A laser cutting machine's bed has two long side members. This piece ties them together and carries the cutting table.

Heights are from the floor, x from the bed's middle.
- Side members: flat 12 mm webs with facing surfaces at x = ±1030, from z 240 to 750. They close off both ends of the piece.
- Table ribs, 4 mm thick, stand on its top at z 740, at x = ±380 and ±992.
- Hoses cross below; stay above z 420.
- Pieces repeat every 1040 mm, and at least 850 mm between them must stay open for falling scrap.
- Load: 12 kN of sheet set down on one piece; sag under 0.5 mm.
- The joined frame is stress relieved at 600 °C.
- 300 a year.

The piece is a 2060 mm beam that must be stiff both in bending and against twist, so I use closed rectangular tube in S235, sawn square and welded to the webs.

A section 150 wide and 300 high with 6 mm walls fills z 440 to 740. It leaves 890 mm open between neighbours. With all 12 kN at mid-span the moment is 12,000 x 2060 / 4 = 6.2 kN m. The section modulus is about 405,000 mm³, so the stress is 15 MPa and the sag about 0.17 mm. The height also gives a long weld on each web, which keeps the side members from rolling outward.

The webs shut both ends, so trapped air would swell in welding and at 600 °C. One 10 mm hole in the middle of the underside lets it out, away from falling slag.

CAD program (FreeCAD, mm):

```python
"""Cross member. The origin is the middle of the tube, 590 mm above the floor."""

import FreeCAD as App
import Part
from FreeCAD import Vector

INNER_WEB_X = 1030
CROSS_W = 150
CROSS_Z = (440, 740)
CROSS_WALL = 6
CROSS_VENT = 10  # the webs shut both ends of a cross member; its air leaves here in welding and stress relief


def size(span):
    return abs(span[1] - span[0])


def rounded_bar(w, h, r):
    """Bar along x from web to web, its four long edges rounded."""
    bar = Part.makeBox(2 * INNER_WEB_X, w, h, Vector(-INNER_WEB_X, -w / 2, -h / 2))
    return bar.makeFillet(r, [e for e in bar.Edges if e.BoundBox.XLength > INNER_WEB_X])


def tube(w, h, wall):
    outer = rounded_bar(w, h, 2 * wall)
    inner = rounded_bar(w - 2 * wall, h - 2 * wall, wall)
    return outer.cut(inner)


part = tube(CROSS_W, size(CROSS_Z), CROSS_WALL)
vent = Part.makeCylinder(CROSS_VENT / 2, CROSS_WALL, Vector(0, 0, -size(CROSS_Z) / 2))

result = part.cut(vent)
Part.show(result)
```
